- Ends the swing of a robot's arm when it overruns its range. One pad for each direction; 2,000 a year.
- Datum: an M4 thread, 9 mm deep, in a flat upright face of the cast base, 98 mm out along the arm from its pivot.
- The face is flat for 48 mm toward the axis, 21 mm away from it, and 44 mm up and down.
- At the stop angle the arm's side wall lies parallel to the face, 10 mm off. It covers 35 mm below to 25 mm above the datum.
- Load: the drive can lean on the pad with 180 N m / 0.098 m = 1.8 kN. A full-speed overrun brings about 100 J (estimate).
- Dry hall, up to 40 °C. Metal must never meet metal.

The pad has to fill a 10 mm gap, give under a blow and keep its own screw out of reach. Moulded TPU does this in one shot, with the flat back on the parting face.

It is 40 mm high and 34 mm long: a round nose of 20 mm radius toward the axis, and a tail of only 14 mm, since the flat face ends at 21.

An M4 button screw sits on a 1.5 mm floor at the bottom of a well. Its head is 2.2 mm high, so the urethane stands 6.3 mm proud of it. Nine holes of 5 mm, 6 mm deep, core the back; they keep the thick body from sinking as it cools and leave the struck face whole but for the well.

If the pad took all 100 J within those 6.3 mm, the mean force would be 16 kN. Whether it survives that must be tested; one screw makes it quick to replace.

CAD program (FreeCAD, mm):

```python
"""Stop pad, drawn lying on its back: origin at the mouth of the datum thread, x away from the arm's pivot, y upright, z out of the base's face."""

import math

import FreeCAD as App
import Part
from FreeCAD import Vector

CLEAR = {3: 3.4, 4: 4.5, 5: 5.5, 6: 6.6, 8: 9}
PAD_R = 20
PAD_TAIL = 14
PAD_THICK = 10
PAD_FLOOR = 1.5
PAD_CORES, PAD_CORE = ((9, 4.5), (7, 13), (-2, 13), (-10, 8.5), (-13, 0)), (5, 6)  # holes in its back


def both_sides(half):
    """Points on the +y side, then their mirror images on the way back."""
    return [*half, *[(x, -y, *rest) for x, y, *rest in reversed(half) if y]]


def outline(inset, z):
    """The pad's outline at height z, drawn in by inset."""
    r = PAD_R - inset
    tail = PAD_TAIL - inset
    corner = 3 - inset
    x, y = tail - corner, r - corner
    diagonal = corner * math.sqrt(0.5)
    nose = Part.Arc(Vector(0, r, z), Vector(-r, 0, z), Vector(0, -r, z))
    return Part.Wire([
        nose.toShape(),
        Part.LineSegment(Vector(0, -r, z), Vector(x, -r, z)).toShape(),
        Part.Arc(Vector(x, -r, z), Vector(x + diagonal, -y - diagonal, z), Vector(tail, -y, z)).toShape(),
        Part.LineSegment(Vector(tail, -y, z), Vector(tail, y, z)).toShape(),
        Part.Arc(Vector(tail, y, z), Vector(x + diagonal, y + diagonal, z), Vector(x, r, z)).toShape(),
        Part.LineSegment(Vector(x, r, z), Vector(0, r, z)).toShape(),
    ])


pad = Part.makeLoft([outline(0, 0), outline(PAD_THICK * math.tan(math.radians(5)), PAD_THICK)], True, True)
pad = pad.makeFillet(1.5, [e for e in pad.Edges if e.BoundBox.ZMin > PAD_THICK - 0.01])

pad = pad.cut(Part.makeCylinder(CLEAR[4] / 2, PAD_THICK))
pad = pad.cut(Part.makeCone(4.5, 5, PAD_THICK - PAD_FLOOR, Vector(0, 0, PAD_FLOOR)))

diameter, depth = PAD_CORE
core_end = diameter / 2 - depth * math.tan(math.radians(3))
pad = pad.cut([Part.makeCone(diameter / 2, core_end, depth, Vector(x, y, 0)) for x, y in both_sides(PAD_CORES)])

result = pad
Part.show(result)
```
